This end piece bolts a small servo motor to its machine and holds the fixed shaft bearing. 12,000 a year. Depths run back from the mounting face; angles are seen from the shaft end, from horizontal.

- Machine: 80 mm register bore, four M6 bolts on a 100 mm circle at 45°.
- Bearing 17 × 47 × 14, front face at 9 mm, kept by a 47 mm bore circlip. A 17 × 47 × 7 lip seal may follow in front.
- Motor tube: end face at 9.9 mm, bore 79 mm and 6.5 mm deep, sealed by a 76 × 1.5 O-ring.
- Four M4 socket screws on a 92 mm circle at 30°, 120°, 210° and 300°, 2 kN each, heads below the mounting face.
- A 4 mm dowel stands 5 mm out of the tube at radius 46.5 mm, 58.5°; it only sets the angle.
- Winding resin starts at 26.7 mm. Stay within 50 mm of the axis to each side.
- Bearing load 1,210 N radial, 220 N rearward.

The register and the bearing must run true to each other, so mounting face, 80 mm pilot and 47.02 mm bearing bore are turned in one chucking. Spigot, joint face and hub are turned from behind. Pockets and notches stay as cast, and A380 die casting suits 12,000 a year.

The bore is open to the front and ends at a shoulder 23 mm deep, which takes the rearward thrust. The hub round it is 54 mm outside, a 3.5 mm wall, and ends at 25.5 mm, 1.2 mm short of the resin. A groove takes the circlip, and the bore ahead of it is free for the seal.

Behind, a 78.96 mm spigot enters the tube. Its groove is 1.2 mm deep to the tube's bore, so the 1.5 mm O-ring is squeezed 20%. The spigot centres the joint, so the dowel hole is a free 4.3 mm.

Notches 5.5 mm deep sink the 4 mm screw heads and leave 4.4 mm under them. Four pockets in front, with 4 mm floors, and cores from behind keep the casting from having thick lumps.

The part in build123d (millimetres):

```python
"""Front flange."""

import math
from build123d import *

STOCK = 0.6  # on machined faces
DRAFT, CORE_DRAFT = 1.5, 3
TIE_CIRCLE = 92
TIE_ANGLES = (30, 120, 210, 300)
TIE_CLEAR = 4.5
DOWEL_D = 4
DOWEL_R = 46.5
DOWEL_ANGLE = 58.5
DOWEL_DEPTH = 5.5
DOWEL_FREE = 4.3
LEAD_IN = 0.5
UPRIGHT = (Align.CENTER, Align.CENTER, Align.MIN)
FLANGE, FLANGE_T, FLANGE_CORNER, FLANGE_CHAMFER_D = 88.6, 9.9, 8, 116
BOLT_CIRCLE, BOLT_HOLE = 100, 7
PILOT_D, PILOT_H = 80, 2.8
POCKET_IN, POCKET_OUT, POCKET_ANGLE, POCKET_FLOOR = 26.3, 36, 33, -6.5
WEB_Z = 1.4
EJECTOR_R, EJECTOR_ANGLE, EJECTOR_BOSS, EJECTOR_D, EJECTOR_Z = 33, 32, 7.4, 5.6, 2.3
NOTCH_R, NOTCH_DEPTH, NOTCH_MOUTH, NOTCH_BLENDS = 4.2, 5.5, 13, (3, 1)
HUB_D, HUB_END, HUB_GRIP, HUB_HOLE = 54, -25.5, 7.5, 41
FLANGE_CORES = [(32.4, 36, 54, 5.6, 9.5), (41.6, 39, 108, 2.6, 4.5)]  # radius, from, to, width, depth
SPIGOT_D = 78.96
SPIGOT_IN = 73
SPIGOT_H = 6
BODY_GROOVE = 76.6
BODY_RING_Z = 3.6
FRONT_BEARING, FRONT_BEARING_Z = (17, 47, 14, 8.7, 7), -9  # 6303-2RS, the fixed end
SEAT_PLAY = 0.02
FRONT_HOUSING_D = FRONT_BEARING[1] + SEAT_PLAY
BORE_CLIP_GROOVE = 49.5
BORE_CLIP_W = 1.85
FRONT_SHOULDER = FRONT_BEARING_Z - FRONT_BEARING[2]
ORING_GROOVE_W = 2.15


def polar(radius, angle):
    return radius * math.cos(math.radians(angle)), radius * math.sin(math.radians(angle))


def lean(depth, angle=DRAFT):
    return depth * math.tan(math.radians(angle))


TIE_PLACES = [polar(TIE_CIRCLE / 2, angle) for angle in TIE_ANGLES]
BOLT_PLACES = [polar(BOLT_CIRCLE / 2, angle) for angle in range(45, 360, 90)]
DOWEL_PLACE = polar(DOWEL_R, DOWEL_ANGLE)


def outline(corners, plane=Plane.XY):
    """A closed sketch through corners (x, y) or (x, y, radius)."""
    with BuildSketch(plane) as sketch:
        with BuildLine():
            Polyline([corner[:2] for corner in corners], close=True)
        make_face()
        for x, y, radius in (corner for corner in corners if len(corner) == 3):
            fillet(sketch.vertices().sort_by_distance((x, y, 0))[0], radius)
    return sketch.sketch


def half_section(corners):
    """A sketch of corners (radius, z), to revolve about z."""
    return outline(corners, Plane.XZ)


def drilled(d, depth, thread=0, tapped=0):
    """The room of a drilled hole from z = 0 down, with its point and its thread."""
    mouth = [(thread / 2, 0), (thread / 2, -tapped), (d / 2, -tapped)] if thread else [(d / 2, 0)]
    with BuildPart() as hole:
        revolve(half_section([(0, 0), *mouth, (d / 2, -depth), (0, -depth - 0.3 * d)]), Axis.Z)
    return hole.part


def ring_groove(floor, z):
    """The section of an O-ring's groove in a spigot, to revolve about z."""
    with BuildSketch(Plane.XZ) as groove:
        with Locations((floor / 2, z)):
            Rectangle(3, ORING_GROOVE_W, align=(Align.MIN, Align.CENTER))
    return groove.sketch


def arc_core(radius, start, end, width, depth):
    """The room of a curved, drafted blade of the die, from z = 0 to depth."""
    with BuildPart() as core:
        with BuildSketch():
            SlotArc(CenterArc((0, 0), radius, start, end - start, mode=Mode.PRIVATE), width)
        extrude(amount=abs(depth), dir=(0, 0, depth), taper=CORE_DRAFT if abs(depth) < 10 else 2)
    return core.part


def flange_pocket(z):
    inset = lean(PILOT_H - z, CORE_DRAFT)
    with BuildSketch(Plane.XY.offset(z)) as pocket:
        Circle(POCKET_OUT - inset)
        Circle(POCKET_IN + inset, mode=Mode.SUBTRACT)
        with Locations((0, 2 * inset)):
            Polygon((0, 0), polar(FLANGE, 90 - POCKET_ANGLE), polar(FLANGE, 90 + POCKET_ANGLE), align=None, mode=Mode.INTERSECT)
        for angle in (90 - EJECTOR_ANGLE, 90 + EJECTOR_ANGLE):
            with PolarLocations(EJECTOR_R, 1, angle):
                Circle(EJECTOR_BOSS / 2 + inset, mode=Mode.SUBTRACT)
        fillet(pocket.vertices(), 1.2 - inset)
    return pocket.sketch


def flange_notch():
    """Round the tie screw, open to the edge, with one square and one slanted flank."""
    x, y = TIE_PLACES[0]
    edge, run = FLANGE / 2 + 3, 3
    with BuildSketch(Plane.XY.offset(-NOTCH_DEPTH)) as notch:
        with BuildLine():
            seat = CenterArc((x, y), NOTCH_R - 0.3, 90, 128)
            Polyline(seat @ 1, (edge, NOTCH_MOUTH - run), (edge, (seat @ 0).Y), seat @ 0)
        make_face()
    return notch.sketch


def flange_casting():
    back, top, bore = -FLANGE_T - STOCK, PILOT_H + STOCK, FRONT_BEARING[1] / 2
    spigot_end = -FLANGE_T - SPIGOT_H
    with BuildPart() as casting:
        with BuildSketch(Plane.XY.offset(back)):
            RectangleRounded(FLANGE, FLANGE, FLANGE_CORNER)
        extrude(amount=STOCK - back, taper=DRAFT)
        # Pilot, dished webs and hub in front; hub and spigot behind
        revolve(half_section([
            (0, top), (POCKET_IN - 0.6, top), (POCKET_IN - 0.3, WEB_Z), (POCKET_IN + 1, WEB_Z), (POCKET_OUT + 1.5, top),
            (PILOT_D / 2 + STOCK - 0.1, top), (PILOT_D / 2 + STOCK + 0.1, 0), (SPIGOT_D / 2 + STOCK + 0.1, back),
            (SPIGOT_D / 2 + STOCK - 0.1, spigot_end), (SPIGOT_IN / 2 + 0.3, spigot_end), (SPIGOT_IN / 2, back),
            (HUB_D / 2 + 0.8, back), (HUB_D / 2 + 0.3, HUB_END), (0, HUB_END)]), Axis.Z)
        with BuildSketch():
            for side in (1, -1):
                with PolarLocations(EJECTOR_R, 4, side * EJECTOR_ANGLE):
                    Circle(EJECTOR_BOSS / 2 - 0.1)
        extrude(amount=top, taper=CORE_DRAFT)
        with BuildSketch(Plane.XY.offset(EJECTOR_Z)):
            for side in (1, -1):
                with PolarLocations(EJECTOR_R, 4, side * EJECTOR_ANGLE):
                    Circle(EJECTOR_D / 2)
        extrude(amount=2, taper=-5, mode=Mode.SUBTRACT)
        with BuildPart(mode=Mode.PRIVATE) as pocket:
            loft([flange_pocket(POCKET_FLOOR), flange_pocket(top + 0.5)], ruled=True)
            fillet(pocket.faces().sort_by(Axis.Z)[0].edges(), 0.6)
        notch = extrude(flange_notch(), amount=NOTCH_DEPTH + 2 * STOCK, taper=-CORE_DRAFT, mode=Mode.PRIVATE)
        with PolarLocations(0, 4):
            add(pocket.part, mode=Mode.SUBTRACT)
            add(notch, mode=Mode.SUBTRACT)
        for flank, radius in zip((NOTCH_MOUTH, TIE_PLACES[0][1] + NOTCH_R), NOTCH_BLENDS):
            mouths = PolarLocations(0, 4) * Vertex(FLANGE / 2, flank, -NOTCH_DEPTH / 2)
            fillet([casting.edges().sort_by_distance(mouth)[0] for mouth in mouths], radius)
        # Webs, rim and corners are cored from behind
        with Locations((0, 0, back)), PolarLocations(0, 4):
            for core in FLANGE_CORES:
                add(arc_core(*core), mode=Mode.SUBTRACT)
            with Locations(DOWEL_PLACE):
                Cone(DOWEL_D / 2 - 0.2, DOWEL_D / 2 - 0.6, DOWEL_DEPTH, align=UPRIGHT, mode=Mode.SUBTRACT)
        revolve(half_section([(0, top), (bore - 0.3, top), (bore - 1, FRONT_SHOULDER + STOCK, 0.8), (HUB_HOLE / 2 - 0.4, FRONT_SHOULDER + STOCK),
                              (HUB_HOLE / 2 - 0.7, HUB_END), (0, HUB_END)]), Axis.Z, mode=Mode.SUBTRACT)
        with BuildSketch(Plane.XY.offset(back)):
            with Locations(BOLT_PLACES):
                Circle(BOLT_HOLE / 2 - 0.8)
        extrude(amount=top - back, taper=-CORE_DRAFT, mode=Mode.SUBTRACT)
    return casting.part


FLANGE_FRONT = [(PILOT_D / 2 - LEAD_IN, PILOT_H), (PILOT_D / 2, PILOT_H - LEAD_IN), (PILOT_D / 2, 0),
                (FLANGE_CHAMFER_D / 2, 0), (FLANGE_CHAMFER_D / 2 + 3, -3)]
FLANGE_BORE = [(FRONT_HOUSING_D / 2 + LEAD_IN, PILOT_H), (FRONT_HOUSING_D / 2, PILOT_H - 1), (FRONT_HOUSING_D / 2, FRONT_SHOULDER),
               (HUB_HOLE / 2, FRONT_SHOULDER), (HUB_HOLE / 2, HUB_END - 1)]
FLANGE_HUB = [(HUB_D / 2 - LEAD_IN, HUB_END), (HUB_D / 2, HUB_END + LEAD_IN), (HUB_D / 2, HUB_END + HUB_GRIP), (HUB_D / 2 + 1.5, HUB_END + HUB_GRIP + 1.5)]
FLANGE_BACK = [(SPIGOT_D / 2 - LEAD_IN, -FLANGE_T - SPIGOT_H), (SPIGOT_D / 2, -FLANGE_T - SPIGOT_H + LEAD_IN), (SPIGOT_D / 2, -FLANGE_T), (63, -FLANGE_T)]


def turned_off(contour, way):
    """What the lathe takes off outside a contour that starts at the free end; way: +1 if that end looks along z."""
    (r0, z0), (r1, _) = contour[0], contour[-1]
    return half_section([(r0, z0 + 2 * way), *contour, (r1, z0 + 2 * way)])


def bored_out(contour):
    return half_section([(0, contour[0][1]), *contour, (0, contour[-1][1])])


with BuildPart() as flange:
    add(flange_casting())
    split(bisect_by=Plane.XY.offset(PILOT_H), keep=Keep.BOTTOM)
    for cut in (turned_off(FLANGE_FRONT, 1), turned_off(FLANGE_HUB, -1), turned_off(FLANGE_BACK, -1), bored_out(FLANGE_BORE)):
        revolve(cut, Axis.Z, mode=Mode.SUBTRACT)
    revolve(ring_groove(BODY_GROOVE, -FLANGE_T - BODY_RING_Z), Axis.Z, mode=Mode.SUBTRACT)
    with Locations((0, 0, FRONT_BEARING_Z + BORE_CLIP_W / 2)):
        Cylinder(BORE_CLIP_GROOVE / 2, BORE_CLIP_W, mode=Mode.SUBTRACT)
    with Locations(BOLT_PLACES):
        Hole(BOLT_HOLE / 2)
    with Locations(TIE_PLACES):
        Hole(TIE_CLEAR / 2)
    with Locations(Pos(*DOWEL_PLACE, -FLANGE_T) * Rot(180, 0, 0)):
        add(drilled(DOWEL_FREE, DOWEL_DEPTH), mode=Mode.SUBTRACT)

result = flange.part
```
